The last axis of a robot turns the tool. Its fixed ring joins gear, bearing and wrist. Heights are along the tool axis from the wrist's centre.

- Wrist body: bore Ø50.2, face at 52 mm, twelve M3 threads on Ø58.
- Gear's fixed spline: seats at 38.5 mm from behind, six M3 on Ø44, located by two Ø3 pins on the same circle. The gear's cup turns inside as far as 57 mm and needs Ø38.5.
- Crossed roller bearing 25 × 41 × 8, from 59 to 67 mm, split outer ring.
- Retainer: Ø66, lower face at 63.5 mm, register Ø46. It must press on the bearing, and stay on while the unit is handled on the bench.
- Torque 18 N m peak; with the tool level, a 6 kg load hangs 117 mm beyond the bearing's middle.
- 500 a year.

The load tilts the bearing with 6 × 9.81 × 0.117 = 7 N m, and the wall round its seat can only be (46 − 41) / 2 = 2.5 mm thick. So I turn the ring from 42CrMo4, which also expands like the bearing.

The bearing rests on a lip with a Ø37 hole. Its seat ends at 66.7 mm, 0.3 below the bearing's face, and the Ø66 flange stops 0.1 mm short of the retainer. The retainer therefore always presses on the split ring first.

Below, a Ø50.17 skirt centres the ring in the wrist and gives the spline its seat, with six M3 threads 9 mm deep. Two reamed holes between them hold the pins tight.

The flange has twelve plain holes for long screws that go through retainer and ring into the wrist. Four M3 threads between them hold the retainer alone, so the unit can be built and greased on the bench.

CAD program (build123d, mm):

```python
"""J6 outer ring."""

import math
from collections import defaultdict, namedtuple
from types import SimpleNamespace as Sizes
from build123d import *

FIT = 0.03
PRESS = 0.02
LEAD = 0.5  # lead-in chamfer
PITCH = {3: 0.5, 4: 0.7, 5: 0.8, 6: 1, 8: 1.25, 20: 1}
CLEAR = {3: 3.4, 4: 4.5, 5: 5.5, 6: 6.6, 8: 9}
KEYWAY = {2: (1.2, 1), 4: (2.5, 1.8), 5: (3, 2.3)}  # DIN 6885: depth in the shaft and in the hub
KNUCKLE = Sizes(r=43.5, half=35, nose=65, nose_end=52)
J6_RING = Sizes(d=66, body=50.2, pcd=58, count=12, top=63.5, pilot=46, cover=67.5, boss=51, boss_top=74)
SET14 = Sizes(size=14, ratio=50, od=50, w=6, pcd=44, n=6, m=3, pitch_d=35.56, cup=18.5, boss=23, boss_t=3, bore=11, boss_pcd=17, boss_n=6, boss_m=4, hub=13, hub_z=(-6, 4), shaft=6, key=0, washer=1.5, room=38.5)
RETAINER_GAP = 0.1
SPLINE_DOWEL = (3, 12)
TOOL_BEARING = (25, 41, 8)
J6_SEAT = 38.5
J6_BEARING_Z = 59


def polar(r, degrees):
    return r * math.cos(math.radians(degrees)), r * math.sin(math.radians(degrees))


def ring_of(pcd, count, start=None):
    """Places on a bolt circle; they straddle the +x axis unless a start angle is given."""
    return [polar(pcd / 2, (180 / count if start is None else start) + 360 * k / count) for k in range(count)]


def flipped(plane, z=0):
    """The plane at height z, looking the other way."""
    return Plane(plane.origin + plane.z_dir * z, plane.x_dir, -plane.z_dir)


Cut = namedtuple("Cut", "name kind plane spots d depth through above", defaults=(False, 0))
Round = namedtuple("Round", "start outside inside cuts flats keyways", defaults=((), (), (), ()))


def lathe(points, plane=Plane.XY, mode=Mode.ADD, rounds=()):
    """Revolves an outline of (radius, height) about the plane's z. rounds: (corner, radius)."""
    with BuildSketch(Plane(plane.origin, plane.x_dir, -plane.y_dir)) as outline:
        Polygon(*points, align=None)
        for corner, radius in rounds:
            fillet(outline.vertices().sort_by_distance((*points[corner], 0))[0], radius)
    revolve(outline.sketch, Axis(plane.origin, plane.z_dir), mode=mode)


def prism(sketch, plane, low, high, mode=Mode.ADD):
    extrude(plane.offset(low) * sketch, high - low, dir=plane.z_dir, mode=mode)


def oblong(wide, high, corner=0, at=(0, 0)):
    with BuildSketch() as sketch:
        with Locations(at):
            RectangleRounded(wide, high, corner) if corner else Rectangle(wide, high)
    return sketch.sketch


def below(z):
    return flipped(Plane.XY, z)


def tap_drill(m):
    return round(m - PITCH[m] + 0.01, 1)


def ream_drill(d):
    return round(d - (0.2 if d <= 13 else 0.5), 1)


def cut_outline(cut):
    """Half the section of one hole."""
    r, top, floor = cut.d / 2, cut.above + 0.01, -cut.depth - 0.5 * cut.through
    if cut.kind in ("tap", "ream") and not cut.through:
        core, end = (tap_drill(cut.d) / 2, floor - 2 * PITCH[cut.d]) if cut.kind == "tap" else (ream_drill(cut.d) / 2, floor - 0.6)
        return [(0, top), (r, top), (r, floor), (core, floor), (core, end), (0, end - core * math.tan(math.radians(20)))]
    if cut.kind == "bore":
        return [(0, top), (r + LEAD + top, top), (r, -LEAD), (r, floor), (0, floor)]
    return [(0, top), (r, top), (r, floor), (0, floor)]


def cutter(cut):
    with BuildPart() as tool:
        lathe(cut_outline(cut))
    return tool.part


def machine(cuts):
    """Takes the holes out of the part that is being built, all that lie one way together."""
    ways = defaultdict(list)
    for cut in cuts:
        tool = cutter(cut)
        ways[tuple(round(c, 3) for c in cut.plane.z_dir)] += [cut.plane.location * Pos(u, v) * tool for u, v in cut.spots]
    for tools in ways.values():
        add(tools, mode=Mode.SUBTRACT)


def turned_outline(shape):
    """Half the section of a turned piece, with every outside corner chamfered."""
    def stairs(steps):
        starts = [shape.start] + [z for _, z in steps]
        return [(d / 2, z) for (d, end), start in zip(steps, starts) for z in (start, end)]

    corners = [Vector(p) for p in stairs(shape.outside) + stairs(shape.inside or [(0, shape.outside[-1][1])])[::-1]]
    outline = []
    for before, here, after in zip(corners[-1:] + corners, corners, corners[1:] + corners[:1]):
        a, b = here - before, after - here
        size = min(LEAD, round(0.3 * min(a.length, b.length), 1))
        outline += [here - a.normalized() * size, here + b.normalized() * size] if a.cross(b).Z > 0 and here.X > 0 and size else [here]
    outline = [(p.X, p.Y) for p in outline]
    return [p for k, p in enumerate(outline) if outline[k - 1][0] or p[0] or outline[(k + 1) % len(outline)][0]]


def make_key(shaft, wide, long):
    """DIN 6885 A, lying in a shaft along z."""
    with BuildSketch() as outline:
        SlotOverall(long, wide, rotation=90)
    with BuildPart() as key:
        floor = shaft / 2 - KEYWAY[wide][0]
        prism(outline.sketch, Plane.YZ, floor, floor + wide)
    return key.part


J6_BEARING_TOP = J6_BEARING_Z + TOOL_BEARING[2]
RETAINER_SPOTS = ring_of(J6_RING.pcd, 4, 0)
J6_RING_SPOTS, J6_DOWELS = ring_of(J6_RING.pcd, J6_RING.count), ring_of(SET14.pcd, 2, 0)
OUTER_RING = Round(J6_SEAT, [(J6_RING.body - FIT, KNUCKLE.nose_end), (J6_RING.d, J6_RING.top - RETAINER_GAP), (J6_RING.pilot - FIT, J6_BEARING_TOP - 0.3)],
                   [(SET14.room, J6_BEARING_Z - 2), (37, J6_BEARING_Z), (TOOL_BEARING[1], J6_BEARING_TOP - 0.3)],
                   [Cut("circular spline screws", "tap", below(J6_SEAT), ring_of(SET14.pcd, SET14.n), 3, 9),
                    Cut("retainer screws", "tap", below(KNUCKLE.nose_end), RETAINER_SPOTS, 3, J6_RING.top - KNUCKLE.nose_end, True),
                    Cut("dowels", "ream", below(J6_SEAT), J6_DOWELS, SPLINE_DOWEL[0] - PRESS, 5),
                    Cut("screws", "drill", below(KNUCKLE.nose_end), J6_RING_SPOTS, CLEAR[3], J6_RING.top - KNUCKLE.nose_end, True)])
shape = OUTER_RING

with BuildPart() as piece:
    lathe(turned_outline(shape))
    for x, low, high in shape.flats:
        prism(oblong(40, 200, 0, (x + 20, 0)), Plane.XY, low, high, Mode.SUBTRACT)
    for z, *key in shape.keyways:
        add(Pos(0, 0, z) * make_key(*key), mode=Mode.SUBTRACT)
    machine(shape.cuts)

result = piece.part
```
